A pneumatic slit valve lifts its gate on two greased track rollers, 32 mm in diameter and 15 mm wide (outer ring 14 mm), and we need the track that leads one of them up by 65 mm, stops it there and then serves as its fulcrum, with 8.1 kN sideways on either flank and up to 1 kN upward, for a million cycles. The track lies in a channel 64 mm wide and 5 mm deep in an aluminium frame; measured from the roller's lowest centre, there is room from 18 mm below to 93 mm above, and the channel floor has M5 threads 5 mm below and 83 mm above, 24 mm either side of the midline. The roller's pin runs on into the frame, a sliding body passes 15.15 mm from the channel floor, the valve is baked at 150 °C, and 800 tracks are needed a year.

The roller sets the material. On a full-width line, 8.1 kN gives about 0.418 x √(8,100 x 206,000 / (14 x 16)) = 1,140 MPa, which would dent soft steel. I mill the track from 16MnCr5, case harden it and grind it.

- **Slot:** 32.1 mm wide, so the roller touches one flank at a time and rolls. It goes right through, for the pin. Its round upper end stops the roller at 65 mm, with 11 mm of steel above.
- **Open lower end:** the roller reaches 16 mm below its centre and the room ends at 18, so a closing web would be only 2 mm thick.
- **Outline:** 63.95 x 106 mm. With 0.05 mm of play, the channel's sides take the side force before the screws do, as their 5.5 mm holes are looser.
- **Thickness:** 15 mm leaves 0.15 mm to the sliding body. The M5 heads therefore sit in counterbores 5.5 mm deep.
- **Symmetry:** both flanks are alike, so one part serves both sides.

The part in CadQuery (millimetres):

```python
"""Guide."""

import cadquery as cq

LIFT = 65
TRACK_W = 32.1
GUIDE_T = 15
GUIDE_W = 64
GUIDE_LOW = -14
GUIDE_TOP = LIFT + 27
GUIDE_L, GUIDE_MID, GUIDE_R = GUIDE_TOP - GUIDE_LOW, (GUIDE_TOP + GUIDE_LOW) / 2, 3
GUIDE_SCREWS = [(s * 24, z) for z in (GUIDE_LOW + 9, GUIDE_TOP - 9) for s in (-1, 1)]
SLIP = 0.05
CLEAR = {3: 3.4, 5: 5.5, 6: 6.6, 8: 9, 10: 11}
SINK = {5: (10, 5.5), 6: (11, 7), 8: (15, 9), 10: (18, 11)}

guide = (
    cq.Workplane("YZ", origin=(0, 0, GUIDE_MID))
    .rect(GUIDE_W - SLIP, GUIDE_L)
    .extrude(GUIDE_T)
    .edges("|X")
    .fillet(GUIDE_R)
)

# open below; its upper end stops the lift
guide_track = (
    cq.Workplane("YZ", origin=(0, 0, (LIFT + GUIDE_LOW - GUIDE_R) / 2))
    .slot2D(LIFT - GUIDE_LOW + GUIDE_R + TRACK_W, TRACK_W, 90)
    .extrude(GUIDE_T)
)

result = (
    guide.cut(guide_track)
    .copyWorkplane(cq.Workplane("ZY"))
    .pushPoints([(z, y) for y, z in GUIDE_SCREWS])
    .cboreHole(CLEAR[5], *SINK[5], depth=GUIDE_T)
)
```
